Behind a servo motor's rear shield sit a brake, 88 mm across, and an encoder, 48 mm across; this cover keeps dust and splashes off them. From its mouth, the brake reaches 33.4 mm with its screws' heads and the encoder's shaft 53.7 mm; the back may lie up to 88 mm away. The shield is 113.8 mm square at the joint, with 19 mm corner channels that must stay open for a long key, and a centring ring of 107.2 mm. Four M4 × 60 screws at 31 and 49 mm from the axis, turned by quarters, run into the shield, each with an aluminium sealing ring under its head, 8 mm across and 1 mm thick. One side carries a feedback socket 37.6 mm from the mouth: 25 mm flange seated 56 mm from the axis, 19.7 mm stub reaching 8 mm inward, four M2.5 × 8 screws at 19.8 mm square. The air inside reaches 100 °C. We build 3,000 a year.

A deep, thin-walled cup with channels in its corners suits die casting, and 3,000 a year carry the tool. I use A380 with 3 mm walls at the mouth, 0.7 degrees of draft outside and 1.3 inside. At 58.6 mm long, it leaves 1.9 mm behind the encoder's shaft.

The outline repeats the shield's channels, so the mounting bolts stay within reach. The screws' heads sit in wells 8 mm deep, each over a 3.5 mm seat inside a boss. The screws' holes open into the room, so the sealing rings under the heads must keep the water out there. The bosses stop near the back and leave the room beside the brake free.

The wall behind the socket is thickened to between 5 and 5.4 mm at the screws, which gives the M2.5 threads a length of two diameters. A spot face 35 mm across cuts through the draft there, so the socket's seal gets a flat, bare seat. The mouth is faced for the gasket.

CAD program (CadQuery, mm):

```python
"""Rear cover."""

import math
import cadquery as cq

CLEAR = {2.5: 2.9, 3: 3.4, 4: 4.5, 5: 5.5, 6: 6.6}
SQUEEZE = 0.8  # what is left of a gasket's thickness
FLANGE_T = 12
CORE_DRAFT = 3
CAST_R = 0.8
FRAME, HOUSING_L, SHOULDER, CHANNEL_R, EDGE_R = 114, 169, 38, 10, 2
SHIELD_AT = FLANGE_T + HOUSING_L
SHIELD_T = 10
BODY_L, COVER_WALL, COVER_DRAFT, COVER_CORE_DRAFT, GASKET_T = 250, 3, 0.7, 1.3, 0.5
COVER_TIE, COVER_WELL_D, COVER_WELL_H, COVER_BOSS_D, COVER_SEAT_T = (31, 49), 8.4, 8, 13, 3.5
SOCKET_AT, SOCKET_FACE, SOCKET_SPOT_D, SOCKET_HOLE, SOCKET_PAD_W, SOCKET_PAD_T = 229, 56, 35, 20, 28, 5.6  # the feedback's socket on the far side
SOCKET_SCREWS = 19.8
SOCKET_STUB = 8
BRAKE_AT = SHIELD_AT + SHIELD_T
COVER_AT = BRAKE_AT + SQUEEZE * GASKET_T
COVER_L = BODY_L - COVER_AT
COVER_INSET = 0.1  # what the shield's draft takes off the frame


def slope(degrees):
    return math.tan(math.radians(degrees))


def quarters(x, y):
    return [(x, y), (-y, x), (-x, -y), (y, -x)]


def frame_outline(inset=0.0):
    """The outline of shield and cover: a square with a channel for the mounting bolts in each corner."""
    flat, step, channel = FRAME / 2 - inset, SHOULDER - inset, CHANNEL_R + inset
    outline = cq.Workplane("XY").moveTo(flat, EDGE_R - step)
    for k in range(4):
        outline = (
            outline
            .lineTo(*quarters(flat, step - EDGE_R)[k])
            .tangentArcPoint(quarters(flat - EDGE_R, step)[k], relative=False)
            .lineTo(*quarters(step + channel, step)[k])
            .tangentArcPoint(quarters(step, step + channel)[k], relative=False)
            .lineTo(*quarters(step, flat - EDGE_R)[k])
            .tangentArcPoint(quarters(step - EDGE_R, flat)[k], relative=False)
        )
    return outline.close()


def tie_cones(d, height, z, draft=CORE_DRAFT):
    """A drafted cone at each tie screw, d across at its lower end."""
    cone = cq.Solid.makeCone(d / 2, d / 2 + height * slope(draft), height)
    return (
        cq.Workplane("XY", origin=(0, 0, z))
        .pushPoints(quarters(*COVER_TIE))
        .eachpoint(lambda place: cone.moved(place), useLocalCoordinates=True)
    )


SOCKET_UP = SOCKET_AT - COVER_AT


def cover_casting():
    depth, seat = COVER_L - COVER_WALL, COVER_L - COVER_WELL_H
    boss_h = depth - seat + COVER_SEAT_T
    # the far wall is thicker behind the socket
    pad = (
        cq.Workplane("XY", origin=(SOCKET_FACE, 0, depth))
        .placeSketch(cq.Sketch().rect(2 * SOCKET_PAD_T, SOCKET_PAD_W).vertices().fillet(2))
        .extrude(SOCKET_UP - SOCKET_PAD_W / 2 - depth, taper=COVER_CORE_DRAFT)
    )
    room = (
        frame_outline(COVER_WALL + COVER_INSET)
        .extrude(depth, taper=COVER_CORE_DRAFT)
        .faces(">Z").edges().fillet(CAST_R)
        .cut(tie_cones(COVER_BOSS_D, boss_h, depth - boss_h))
        .cut(pad)
    )
    return (
        frame_outline(COVER_INSET)
        .extrude(COVER_L, taper=COVER_DRAFT)
        .faces(">Z").edges().fillet(1)
        .cut(room)
        .cut(tie_cones(COVER_WELL_D, COVER_WELL_H, seat))
    )


tie_holes = (
    cq.Workplane("XY", origin=(0, 0, COVER_L - COVER_WELL_H))
    .pushPoints(quarters(*COVER_TIE))
    .circle(CLEAR[4] / 2)
    .extrude(-COVER_SEAT_T)
)
socket = cq.Workplane("YZ", origin=(SOCKET_FACE, 0, SOCKET_UP))
spot = socket.circle(SOCKET_SPOT_D / 2).extrude(COVER_WALL)
socket_hole = (
    cq.Workplane("YZ", origin=(SOCKET_FACE, 0, SOCKET_UP))
    .circle(SOCKET_HOLE / 2)
    .extrude(-SOCKET_STUB)
)
socket_screws = (
    cq.Workplane("YZ", origin=(SOCKET_FACE, 0, SOCKET_UP))
    .rarray(SOCKET_SCREWS, SOCKET_SCREWS, 2, 2)
    .circle(2.5 / 2)  # M2.5, through
    .extrude(-SOCKET_STUB)
)

result = cover_casting().cut(tie_holes).cut(spot).cut(socket_hole).cut(socket_screws)
```
